The load-bearing piece of a robot's upper arm joins two joint units at right angles. Origin: on the shoulder axis (y), in the arm's middle plane; z runs along the arm.

- Shoulder output: face at y = 33, 16 mm spigot, six M5 on a 39 mm circle, the first 30° from z; 3 mm dowel at z −19.5.
- Roll joint, round z: its 74 mm rim rests on a face at z = 115, with a 62 mm pilot below. Six M3 on a 68.5 mm circle, the first 30° from +y; 3 mm dowel at 60° from +y toward −x.
- Loads: 107 N m peak at the shoulder, 70 N m at the roll. Stiffness matters more than strength.
- Three wires, 2.2 mm at most, leave the shoulder's centre and must get to the roll joint's rear.
- Two printed covers need fixing points. Stay inside y = 60 and x ±43. From z = 97 the cover closes in: at z = 115 it leaves y = 53 in the middle and 47 at x ±31.
- Quantity: 20 a year.

Two round faces at right angles suggest an L: a beam on the shoulder's output and a ring round the roll joint. At 20 a year I mill it from a 7075 block, with no tooling to pay for.

The beam is 22 mm thick and at least 62 mm wide. From z = 78 its outer face ramps inward by 10 mm to meet the ring, with 12 mm blends so that there is no notch. Where it has thinned to about 17 mm, the 107 N m peak gives 107,000 / (17 x 62² / 6) = 10 MPa, so the section serves stiffness.

The ring is 18 mm deep and 74 mm outside, as wide as the joint's rim. The wires come out through the 16 mm centre bore, run up the outer face and pass back through a 9 mm slot from z = 74.5 to 91.5. A plastic bush in the bore's outer end and a grommet strip round the slot keep them off the milled edges. Two 8 mm sockets take the cover's bosses, and an M3 thread in the ring's far side holds the other shell.

The part in FreeCAD (millimetres):

```python
"""Upper arm core."""

import math
import FreeCAD as App
import Part
from FreeCAD import Vector

A3_FACE = 177
A2_FACE = 33
FAR = 200  # beyond every shell
SEAT_D = 6.4
SEAT_FLOOR = 3
CLEAR = {3: 3.4, 5: 5.5}
PRESS = 0.02
LEAD_IN = 0.4
SPIGOT_D = 16
DOWEL_D = 3
FRONT_WALL = 10
WINDING = 3
FLANGE_SPIGOT = 2


def polar(r, angle):
    return r * math.cos(math.radians(angle)), r * math.sin(math.radians(angle))


def bolt_circle(pcd, count, first=0):
    return [polar(pcd / 2, first + 360 * k / count) for k in range(count)]


# Large joint, at the arm's lower end
LARGE_OUT_HOLES = bolt_circle(39, 6, 30)
LARGE_OUT_SCREW = 5
LARGE_DOWEL = (-19.5, 0)

# Medium joint, at the arm's upper end
MEDIUM_OD = 62
MEDIUM_RIM_D = MEDIUM_OD + 12
MEDIUM_LINK_PCD = MEDIUM_OD + 6.5
MEDIUM_REAR = 32 + FRONT_WALL + WINDING + 12 + WINDING + FLANGE_SPIGOT
MEDIUM_LINK_HOLES = bolt_circle(MEDIUM_LINK_PCD, 6, 30)
MEDIUM_CLOCK_PIN = polar(MEDIUM_LINK_PCD / 2, 60)

CORE_CORNER = 4.5
RAMP_RADIUS = 12
WINDOW_WIDE = 9
BOSS_SOCKET = 8

PLATE = (A2_FACE, A2_FACE + 22)
SLAB = (A3_FACE - MEDIUM_REAR - 18, A3_FACE - MEDIUM_REAR)
HALF = 31
HUB = 32
OUTER = ((78, 55), (113, 45))  # (z, y)
SCREWS = ((-17, 57), (17, 57))
SEAT = 46
WINDOW = ((0, 79), (0, 87))

ALONG_X = Vector(1, 0, 0)
ALONG_Y = Vector(0, 1, 0)
ALONG_Z = Vector(0, 0, 1)


def line(a, b):
    return Part.LineSegment(a, b).toShape()


def arc(a, b, c):
    return Part.Arc(a, b, c).toShape()


def neck_outline(r, hollow, y, half, back):
    """A round about the origin that hollow corners, centred at height y, join to a straight neck."""
    x = half + hollow
    way = math.atan2(y, x) + math.asin(min(1, (r + hollow) / math.hypot(x, y)))
    middle = (way + math.pi / 2) / 2
    leave = Vector(r * math.sin(way), -r * math.cos(way), 0)
    arrive = Vector(x - hollow * math.sin(way), y + hollow * math.cos(way), 0)
    straight = (arrive - leave).Length > 1e-4
    if not straight:
        arrive = leave
    via = Vector(x - hollow * math.sin(middle), y + hollow * math.cos(middle), 0)
    right = [leave, arrive, via, Vector(half, y, 0), Vector(half, back, 0)]
    left = [Vector(-p.x, p.y, 0) for p in right]

    edges = [arc(left[0], Vector(0, -r, 0), right[0])]
    if straight:
        edges.append(line(right[0], right[1]))
    edges += [
        arc(right[1], right[2], right[3]),
        line(right[3], right[4]),
        line(right[4], left[4]),
        line(left[4], left[3]),
        arc(left[3], left[2], left[1]),
    ]
    if straight:
        edges.append(line(left[1], left[0]))
    return Part.Face(Part.Wire(edges))


def inside_outer():
    """All that lies within the beam's outer face."""
    (z1, y1), (z2, y2) = OUTER
    slope = math.atan2(y1 - y2, z2 - z1)
    t = RAMP_RADIUS * math.tan(slope / 2)
    ramp = Vector(0, -math.sin(slope), math.cos(slope))
    bulge = Vector(0, math.cos(slope / 2), math.sin(slope / 2)) * RAMP_RADIUS

    a = Vector(0, y1, z1 - t)
    b = Vector(0, y1, z1) + ramp * t
    c = Vector(0, y2, z2) - ramp * t
    d = Vector(0, y2, z2 + t)
    corners = [d, Vector(0, y2, FAR), Vector(0, -FAR, FAR), Vector(0, -FAR, -FAR), Vector(0, y1, -FAR), a]
    edges = [
        arc(a, Vector(0, y1 - RAMP_RADIUS, z1 - t) + bulge, b),
        line(b, c),
        arc(c, Vector(0, y2 + RAMP_RADIUS, z2 + t) - bulge, d),
    ]
    edges += [line(p, q) for p, q in zip(corners, corners[1:])]
    face = Part.Face(Part.Wire(edges))
    face.translate(Vector(-FAR, 0, 0))
    return face.extrude(ALONG_X * (2 * FAR))


def drill_y(points, d, start, end):
    """Holes along y at points (x, z)."""
    return [Part.makeCylinder(d / 2, end - start, Vector(x, start, z), ALONG_Y) for x, z in points]


def drill_z(points, d, start, end):
    """Holes along z at points (x, y)."""
    return [Part.makeCylinder(d / 2, end - start, Vector(x, y, start), ALONG_Z) for x, y in points]


def core_body():
    """Beam and ring. The ring stands toward y = 0."""
    rim = MEDIUM_RIM_D / 2
    corner_y = math.sqrt((rim + CORE_CORNER) ** 2 - (HALF + CORE_CORNER) ** 2)
    ring = neck_outline(rim, CORE_CORNER, corner_y, HALF, PLATE[1])
    ring.translate(Vector(0, 0, SLAB[0]))
    slab = ring.extrude(ALONG_Z * (SLAB[1] - SLAB[0]))

    plate = neck_outline(HUB, 40, 70, HALF, SLAB[1])
    plate.Placement = App.Placement(Vector(0, PLATE[0], 0), App.Rotation(ALONG_X, 90))
    beam = plate.extrude(ALONG_Y * FAR)

    return beam.fuse(slab).common(inside_outer()).removeSplitter()


def harness_window():
    (x, low), (_, high) = WINDOW
    r = WINDOW_WIDE / 2
    a, b = Vector(x - r, 0, low), Vector(x + r, 0, low)
    c, d = Vector(x + r, 0, high), Vector(x - r, 0, high)
    wire = Part.Wire([
        arc(a, Vector(x, 0, low - r), b),
        line(b, c),
        arc(c, Vector(x, 0, high + r), d),
        line(d, a),
    ])
    return Part.Face(wire).extrude(ALONG_Y * PLATE[1])


def output_holes():
    """Where the core sits on a joint's output: pilot bore, six screws and the dowel."""
    near, far = PLATE
    holes = drill_y([(0, 0)], SPIGOT_D, near, far)
    holes.append(Part.makeCone(SPIGOT_D / 2 + LEAD_IN, SPIGOT_D / 2, LEAD_IN, Vector(0, near, 0), ALONG_Y))
    holes += drill_y([(v, u) for u, v in LARGE_OUT_HOLES], CLEAR[LARGE_OUT_SCREW], near, far)
    holes += drill_y([(LARGE_DOWEL[1], LARGE_DOWEL[0])], DOWEL_D + PRESS, near, far)
    return holes


def housing_holes():
    """Where the core carries a joint's housing: pilot bore, screws and the dowel that clocks it."""
    low, high = SLAB
    holes = drill_z([(0, 0)], MEDIUM_OD, low, high)
    holes.append(Part.makeCone(MEDIUM_OD / 2, MEDIUM_OD / 2 + LEAD_IN, LEAD_IN, Vector(0, 0, high - LEAD_IN), ALONG_Z))
    holes += drill_z([(-v, u) for u, v in MEDIUM_LINK_HOLES], CLEAR[3], low, high)
    holes += drill_z([(-MEDIUM_CLOCK_PIN[1], MEDIUM_CLOCK_PIN[0])], DOWEL_D + PRESS, low, high)
    return holes


def shell_holes():
    """For the shells' screws, with sockets that locate the cover's bosses."""
    return drill_y(SCREWS, CLEAR[3], PLATE[0], SEAT) + drill_y(SCREWS, BOSS_SOCKET, SEAT, PLATE[1])


def shell_stud():
    """On the far side of a ring: where the shell's screw goes in."""
    return 0, A3_FACE - (MEDIUM_REAR + 4)


core = core_body()
core = core.cut(harness_window())
for tool in output_holes() + housing_holes() + shell_holes():
    core = core.cut(tool)
for tool in drill_y(SCREWS, SEAT_D, PLATE[0], PLATE[0] + SEAT_FLOOR):
    core = core.cut(tool)
for tool in drill_y([shell_stud()], 3, -MEDIUM_RIM_D / 2, -MEDIUM_RIM_D / 2 + 7):
    core = core.cut(tool)

result = core.removeSplitter()
Part.show(result)
```
